In a hand pipe wrench, this piece rocks on the handle and guides the sliding jaw, taking up to 12.1 kN from the jaw's nut and a bending moment of 310 N m from the jaw's shank, with 13.4 kN at the pivot. Taking the pivot's centre as datum, with down towards the hand, the pivot is a 9.9 mm pin whose far end is spread to 12 mm; the handle is a bar 12 mm thick with edges 0.5 and 21.5 mm forward, which swells to a round of 8.5 mm radius about the pivot; the shank, 22 by 12 mm, runs parallel to it with its axis 20 mm behind the pivot; and the nut, 32 mm across and 19 long, bears 9 mm down, goes in from the side and must be in the thumb's reach. It swings 4° open and 8° shut between stops on the bar, pushed by a leaf spring 37 mm down at the front edge and a 5 mm coil 35.5 mm down at the back edge, on wet, gritty sites, and 20,000 are wanted yearly.

A hollow body with a slot, a passage and a window would need much milling, so I cast it to size in wax-pattern moulds. The steel is 42CrMo4, hardened, because I estimate a peak of 890 MPa at the window's corners, still to be tested, against a yield near 1,100.

Two 5.5 mm cheeks stand 13 mm apart, 0.5 mm clear of the bar on each side. At 24 mm overall they leave the nut 4 mm proud on both faces. The window is 19.4 mm long, which gives the nut 0.4 mm of play, and its corners are rounded to 1.5 mm. The back bows outward to keep 4 to 5 mm of wall behind it.

A bridge between bar and shank takes the coil and ends the opening swing. In the front loop, a 22° ramp takes the leaf's tip, and a land below it lies flat on the bar after 8°. The pivot holes are reamed to 10 mm, the far one countersunk to 12.

The model, in FreeCAD:

```python
"""Frame. The origin is the pivot's centre; X runs down towards the hand, Y to the back, and Z across the cheeks."""

import FreeCAD as App
import Part
from FreeCAD import Vector
from math import cos, degrees, radians, sin, sqrt, tan

BAR_T = 12  # the handle's neck and the hook's shank
HANDLE_Y, HANDLE_W = -11, 21
HANDLE_FRONT, HANDLE_BACK = HANDLE_Y - HANDLE_W / 2, HANDLE_Y + HANDLE_W / 2
ROCK = 8  # closing swing of the frame; the fixed jaw slopes as much, so that the jaws end parallel
GIVE = 4  # opening swing, by which the hook springs onto the pipe and rides over it on the back stroke
THREAD_D = 22
THREAD_PLAY = 0.25  # a side
HOOK_Y = 20  # the shank's axis, from the pivot
FRAME_T, FRAME_DRAFT, FRAME_EDGE, FRAME_CORNER = 24, 0.5, 1.5, 2.5
FRAME_TOP, FRAME_BOTTOM, FRAME_FRONT, LOOP_TOP = -11.5, 42, -34, 28.5
FRAME_EAR = [(FRAME_TOP, 1), (4, -8.6), (18, -11.8), (LOOP_TOP, FRAME_FRONT)]  # ends of tangent arcs
FRAME_BACK = [(FRAME_BOTTOM, 38), (18, 43), (FRAME_TOP, 35.5)]
WINDOW_TOP, WINDOW_L, WINDOW_W, WINDOW_R, WINDOW_EDGE = 9, 19.4, 36, 1.5, 0.6
WINDOW_X = WINDOW_TOP + WINDOW_L / 2
SLOT_T, SLOT_R = BAR_T + 1, 1.5  # between the cheeks
PASSAGE_W = THREAD_D + 2 * THREAD_PLAY  # guides the hook
SLOT_BACK = (HANDLE_BACK + FRAME_BOTTOM * sin(radians(GIVE))) / cos(radians(GIVE))  # the bridge, which ends the opening swing
BRIDGE_LEAD = 31, 4  # where its lead-in for the back spring begins, and how far that rises to the window's middle
RAMP_FOOT, RAMP_SLOPE = 38, 22  # the slope in the loop that the leaf's tip presses on; below it, a land lies flat on the handle after the closing swing
ROOM_TOP, ROOM_BOTTOM = FRAME_TOP - 20, FRAME_BOTTOM + 20  # the room inside runs out at both ends
PIVOT_HOLE = 10
PIVOT_SINK = 12


def frame_room():
    """The room between the cheeks. It forks round the bridge into a slot for the handle and a passage for the hook."""
    foot, land_end = [(x, (HANDLE_FRONT - x * sin(radians(ROCK))) / cos(radians(ROCK))) for x in (RAMP_FOOT, ROOM_BOTTOM)]
    ramp_end = (ROOM_TOP, foot[1] - (RAMP_FOOT - ROOM_TOP) * tan(radians(RAMP_SLOPE)))
    front, back = HOOK_Y - PASSAGE_W / 2, HOOK_Y + PASSAGE_W / 2
    lead, rise = BRIDGE_LEAD
    points = [ramp_end, foot, land_end, (ROOM_BOTTOM, SLOT_BACK), (lead, SLOT_BACK), (WINDOW_X, SLOT_BACK + rise),
              (WINDOW_X, front), (ROOM_BOTTOM, front), (ROOM_BOTTOM, back), (ROOM_TOP, back), ramp_end]
    profile = Part.makePolygon([Vector(x, y, -SLOT_T / 2) for x, y in points])
    room = Part.Face(profile).extrude(Vector(0, 0, SLOT_T))
    return room.makeFillet(SLOT_R, [e for e in room.Edges if e.BoundBox.XLength > 1])


def frame_outline():
    """The outline's arcs, anticlockwise, each as start, end, centre and radius.

    Straight lines fill the gaps between them. The radius of a hollow arc is negative.
    """
    arcs = []
    ear = [Vector(x, y, 0) for x, y in FRAME_EAR]
    inward = Vector(1, 0, 0)
    for start, end in zip(ear, ear[1:]):
        chord = end - start
        radius = chord.dot(chord) / (2 * chord.dot(inward))
        centre = start + inward * radius
        inward = (centre - end) * (1 / radius)
        arcs.append((start, end, centre, radius))

    r = FRAME_CORNER
    # the loop's top corner, between the last arc of the ear and the front
    start, end, centre, radius = arcs.pop()
    y = FRAME_FRONT + r
    corner = Vector(centre.x + sqrt((radius - r) ** 2 - (y - centre.y) ** 2), y, 0)
    touch = centre + (corner - centre) * (radius / (radius - r))
    arcs.append((start, touch, centre, radius))
    arcs.append((touch, Vector(corner.x, FRAME_FRONT, 0), corner, r))

    # the toe
    corner = Vector(FRAME_BOTTOM - r, FRAME_FRONT + r, 0)
    arcs.append((Vector(corner.x, FRAME_FRONT, 0), Vector(FRAME_BOTTOM, corner.y, 0), corner, r))

    # the back and its two corners
    circle = Part.Circle(*[Vector(x, y, 0) for x, y in FRAME_BACK])
    centre, radius = circle.Center, circle.Radius
    corners = [Vector(x, centre.y + sqrt((radius - r) ** 2 - (x - centre.x) ** 2), 0)
               for x in (FRAME_BOTTOM - r, FRAME_TOP + r)]
    touches = [centre + (c - centre) * (radius / (radius - r)) for c in corners]
    arcs.append((Vector(FRAME_BOTTOM, corners[0].y, 0), touches[0], corners[0], r))
    arcs.append((touches[0], touches[1], centre, radius))
    arcs.append((touches[1], Vector(FRAME_TOP, corners[1].y, 0), corners[1], r))
    return arcs


def drafted(arcs, height, draft):
    """A solid that stands on the outline and narrows upwards."""
    inset = height * tan(radians(draft))
    walls = []  # in order round the outline
    for (start, end, centre, radius), following in zip(arcs, arcs[1:] + arcs[:1]):
        slopes = [
            Part.LineSegment(p, p + (centre - p) * (inset / radius) + Vector(0, 0, height)).toShape()
            for p in (start, end)
        ]
        turn = degrees((start - centre).getAngle(end - centre))
        walls.append(slopes[0].revolve(centre, Vector(0, 0, 1 if radius > 0 else -1), turn))
        run = following[0] - end
        if run.Length > 1e-6:
            walls.append(slopes[1].extrude(run))
    caps = []
    for z in (0, height):
        edges = [e for wall in walls for e in wall.Edges if abs(e.CenterOfMass.z - z) < 0.01]
        caps.append(Part.Face(Part.Wire(edges)))
    return Part.makeSolid(Part.makeShell(walls + caps))


def top_face(shape):
    return max(shape.Faces, key=lambda f: f.CenterOfMass.z)


def frame_casting():
    window = Part.makeBox(WINDOW_L, WINDOW_W, FRAME_T, Vector(WINDOW_TOP, HOOK_Y - WINDOW_W / 2, 0))
    window = window.makeFillet(WINDOW_R, [e for e in window.Edges if e.BoundBox.ZLength > 1])

    half = drafted(frame_outline(), FRAME_T / 2, FRAME_DRAFT)
    half = half.makeFillet(FRAME_EDGE, top_face(half).Edges).cut(window)
    top = top_face(half)
    rim = [e for wire in top.Wires if not wire.isSame(top.OuterWire) for e in wire.Edges]
    half = half.makeFillet(WINDOW_EDGE, rim)
    whole = half.fuse(half.mirror(Vector(0, 0, 0), Vector(0, 0, 1))).removeSplitter()
    return whole.cut(frame_room())


pivot_hole = Part.makeCylinder(PIVOT_HOLE / 2, FRAME_T, Vector(0, 0, -FRAME_T / 2))
pivot_sink = Part.makeCone(PIVOT_SINK / 2, 0, PIVOT_SINK / 2, Vector(0, 0, -FRAME_T / 2))  # 90 degrees
frame = frame_casting().cut(pivot_hole).cut(pivot_sink).removeSplitter()

result = frame
Part.show(result)
```
